- Air piston that presses a spindle's brake disc against a casting in a CNC rotary table. Two axes, 600 a year.
- Datum: the casting's friction face; distances run backward from it.
- Disc: 175 mm across, 1 mm thick, rear face at 1.2 mm. Its rim is to be pinched.
- Casting bore: 176 mm, from 0 to 9 mm, then 178 mm.
- Fixed guide tube on the axis: 85.9 mm across, ending at 3 mm.
- Spring disc, 0.3 mm thick, front face at 13.7 mm: it flexes with the stroke and stops the piston turning. A second piston's sleeve, 87 to 108 mm across, clamps its middle from behind.
- Eight screw heads on the spring disc: 158 mm circle, 7.6 mm across, reaching forward to 11.5 mm.
- Six M5 screws from the second piston, through the spring disc: 98 mm circle, evenly spaced, one of them 7.5° round from a screw head; at rest they reach forward to 8 mm.
- Stroke: 0.4 mm to the disc, 0.2 mm more to pinch it.
- Loads: air at 7 bar behind it, 22.8 kN with the second piston; 175 N m of drag.
- Oil in front of the piston.

Brake torque grows with radius, so only the piston's rim should touch the disc. A recess 1 mm deep and 166 mm across leaves a pressing face about 4 mm wide. At 22.8 kN on 2,100 mm² it sees 11 MPa, which plain C45 carries unhardened.

The body is 175.88 mm across in the 176 mm bore. It has one O-ring outside and one in its 86 mm bore, against the guide tube. Both sealing diameters are turned in one chucking, since the piston slides on both at once.

At the back, a hub 108 mm across stands 1 mm proud. It clamps the spring disc's middle and keeps the rest of the piston off it, so the disc can flex and air can spread. Six M5 threads in the hub take the screws from the second piston. They are blind, because a through hole would blow air into the oil.

At rest the back lies at 12.7 mm, 1.2 mm behind the tips of the eight screw heads. Pockets 9 mm wide and 2 mm deep make room for them.

CAD program (FreeCAD, mm):

```python
"""Front piston, at rest. The casting's friction face is at z = -27; backward is -z."""

import FreeCAD as App
import Part
from FreeCAD import Vector
from math import cos, radians, sin

UP = Vector(0, 0, 1)


def polar(r, angle):
    return r * cos(radians(angle)), r * sin(radians(angle))


def circle(d, count, z, start=0):
    return [Vector(*polar(d / 2, start + 360 * k / count), z) for k in range(count)]


PISTON_PLAY = 0.12
SLIDING_GROOVE = 2.2
GROOVE_WIDTH = 3.15
ROD_GROOVE = SLIDING_GROOVE - PISTON_PLAY / 2  # in the piston's bore, which slides with play round the guide tube
RUN_OUT = 2  # pitches of drilled hole under a thread
DISC_FACE = -27.2
DISC_T = 1
PAD_BORE = 166
STROKE = 0.4
PISTON_D, PISTON_FACE, PISTON_BACK, PISTON_HUB = 176, DISC_FACE - DISC_T - STROKE, -39.7, -40.7
SLEEVE_D = 108
GUIDE_D = 86
LEAF_SCREWS = 8
LEAF_START = 22.5


def corners(steps):
    z, points = steps[0], []
    for d, end in steps[1:]:
        points += [Vector(d / 2, 0, z), Vector(d / 2, 0, end)]
        z = end
    return points


def revolved(points):
    face = Part.Face(Part.makePolygon(points + points[:1]))
    return face.revolve(Vector(0, 0, 0), UP, 360)


def section(outside, inside, edge=0.5):
    """Half section of a turned piece, with a chamfer at each outer corner."""
    square, points = corners(outside) + corners(inside)[::-1], []
    for a, b, c in zip(square[-1:] + square[:-1], square, square[1:] + square[:1]):
        outer = (b - a).cross(c - b).y < 0
        points += [b + (p - b).normalize() * edge for p in (a, c)] if outer else [b]
    return points


def o_groove(d, z, depth):
    """Ring that cuts a groove to this depth on either side of the diameter."""
    low, high = z - GROOVE_WIDTH / 2, z + GROOVE_WIDTH / 2
    return revolved(corners((low, (d - 2 * depth, high))) + corners((low, (d + 2 * depth, high)))[::-1])


def drill(points, d, depth):
    return [Part.makeCylinder(d / 2, depth, p, UP) for p in points]


piston = revolved(section((PISTON_HUB, (SLEEVE_D, PISTON_BACK), (PISTON_D - PISTON_PLAY, PISTON_FACE)),
                          (PISTON_HUB, (GUIDE_D, PISTON_FACE - 1), (PAD_BORE, PISTON_FACE))))
piston = piston.cut(o_groove(PISTON_D, -32.5, SLIDING_GROOVE))
piston = piston.cut(o_groove(GUIDE_D, -35, ROD_GROOVE))

# M5 threads, with the tapping hole running on below them
thread_d, thread_depth, pitch = 5, 7, 0.8
piston_threads = circle(98, 6, PISTON_HUB, 30)
piston = piston.cut(drill(piston_threads, thread_d, thread_depth))
piston = piston.cut(drill(piston_threads, thread_d - pitch, thread_depth + RUN_OUT * pitch))

head_pockets = circle(158, LEAF_SCREWS, PISTON_BACK, LEAF_START)
piston = piston.cut(drill(head_pockets, 9, 2))

result = piston.removeSplitter()
Part.show(result)
```
